- The long lever of a trailer dolly. 30,000 a year, used and stored outdoors.
- Datum: the axle's centre, measured along the handle.
- Front: lies in a channel 31 mm wide inside. Nuts in the channel reach back to 93 mm. The tube should support the channel from 205 mm forward.
- M10 bolts pass right through it from top to bottom at 235, 275 and 515 mm, tightened to 25 N m (12.5 kN).
- Rear: a 22 mm round bar is welded across it, centred at 1,205 mm and at the tube's mid-depth.
- Load: 380 N on the bar, square to the lever; the bolt at 275 mm is where the tube first hands it on. No set at 1.5 times.

At the 275 mm bolt the moment is 380 N × 930 mm = 354 N m, and the bolt hole weakens the tube just there. A 30 mm square S355 tube with a 3 mm wall keeps 1,609 mm³ across its 11 mm holes: 220 MPa, and 330 at proof load. With a 2 mm wall it would be 447 MPa, above yield.

The wall must also stand the bolts' clamping, as nothing fills the tube. I estimate that it dents near 18 kN, against 12.5 kN applied; this needs a test.

The tube starts at 105 mm, 12 mm clear of the nuts, and fits the channel with 0.5 mm a side.

It is sawn, and drilled in a jig. A 22.25 mm cope in the rear end seats the bar in the side walls. The top and bottom walls run on over it with a 1 mm root gap, so all four walls can be welded and the end is sealed.

CAD program (CadQuery, mm):

```python
"""Handle tube."""

import cadquery as cq

HOLE = {8: 9, 10: 11, 12: 13.5, 18: 20}  # clearance holes by thread (ISO 273)
HANDLE_W, HANDLE_R, HANDLE_TO = 30, 5, 1205
HANDLE_WALL, HANDLE_FROM = 3, 105  # the tube runs on in the channel, forward of 205, and shares its moment
HANDLE_BOLTS = (235, 275, 515)
BAR_D = 22
NOTCH_D = BAR_D + 0.25  # seats the bar in the side walls; top and bottom leave a root gap of 1

bore = (
    cq.Workplane("YZ", origin=(HANDLE_FROM, 0, 0))
    .rect(HANDLE_W - 2 * HANDLE_WALL, HANDLE_W - 2 * HANDLE_WALL)
    .extrude(HANDLE_TO - HANDLE_FROM)
    .edges("|X")
    .fillet(HANDLE_R - HANDLE_WALL)
)
bolts = (
    cq.Workplane("XY")
    .pushPoints([(x, 0) for x in HANDLE_BOLTS])
    .circle(HOLE[10] / 2)
    .extrude(HANDLE_W, both=True)
)
notch = (
    cq.Workplane("XZ", origin=(HANDLE_TO, 0, 0))
    .circle(NOTCH_D / 2)
    .extrude(HANDLE_W, both=True)
)

tube = (
    cq.Workplane("YZ", origin=(HANDLE_FROM, 0, 0))
    .rect(HANDLE_W, HANDLE_W)
    .extrude(HANDLE_TO - HANDLE_FROM)
    .edges("|X")
    .fillet(HANDLE_R)
    .cut(bore)
    .cut(bolts)
    .cut(notch)
)

result = tube
```
